Under a robot's hollow swivel, six cables pass a split guide block that must not turn. Something has to hold this block inside the cast base.

Datum: the swivel axis and the base's ceiling.
- Two M6 pillars hang 25 mm down from the ceiling, 224 mm either side of the axis.
- The base's wall has a radius of 256 mm.
- A turning cable tube ends 18 mm below the ceiling.
- The guide block, 132 × 84 × 20, hangs from four M5 screws in a pattern of 112 by 70, centred on the axis. Its length lies along the line between the pillars.
- The cables pass upward within a radius of 35.5 mm and must not chafe.
- They may pull down with 100 N.
- 1,000 a year.

A flat bar across the two pillars is enough. It is laser cut from 6 mm steel strip, DC01, 472 mm long and 100 wide. Its corners stay 16 mm from the base's wall, and its upper face lies 7 below the turning tube.

The middle hole is 78 mm, 3.5 clear of the outermost cable, and its edges are broken by 0.3. It leaves only 11 mm of steel on each side, so that is where I check the strength. The pull enters at the block's screws, 56 mm from the axis: 50 N × 168 mm = 8.4 N m. On 22 by 6 mm that is 64 MPa.

The four M5 threads are cut straight into the sheet, so no nuts have to be held above the bar. The pillar screws go up through plain 6.6 mm holes. A straight bar also leaves most of the base open for the cables' bows.

CAD program (CadQuery, mm):

```python
"""Star bar, drawn upside down: the origin is on the swivel axis in the bar's upper face, 25 below the ceiling, and Z points down to the guide block."""

import cadquery as cq

DEBURRED = 0.3  # the break of a brushed or filed edge
CLEARANCE = {3: 3.4, 4: 4.5, 5: 5.5, 6: 6.6, 8: 9, 10: 11, 12: 13.5, 16: 17.5, 20: 22}
PANEL_THICK = 6
GRIP_SCREWS = (112, 70)
STAR_BAR_SIZE = (472, 100)
STAR_BAR_SCREWS = 448
CABLE_TUBE_BORE = 78

STAR_BAR_SPOTS = [(side * STAR_BAR_SCREWS / 2, 0) for side in (-1, 1)]

result = (
    cq.Workplane("XY")
    .box(*STAR_BAR_SIZE, PANEL_THICK, centered=(True, True, False))
    .edges("|Z")
    .fillet(8)
    .faces(">Z")
    .workplane(origin=(0, 0, 0))
    .pushPoints(STAR_BAR_SPOTS)
    .hole(CLEARANCE[6])
    .faces(">Z")
    .workplane(origin=(0, 0, 0))
    .hole(CABLE_TUBE_BORE)
    .faces("|Z")
    .edges()
    .chamfer(DEBURRED)
    # star screws
    .faces(">Z")
    .workplane(origin=(0, 0, 0))
    .rarray(*GRIP_SCREWS, 2, 2)
    .hole(5)
)
```
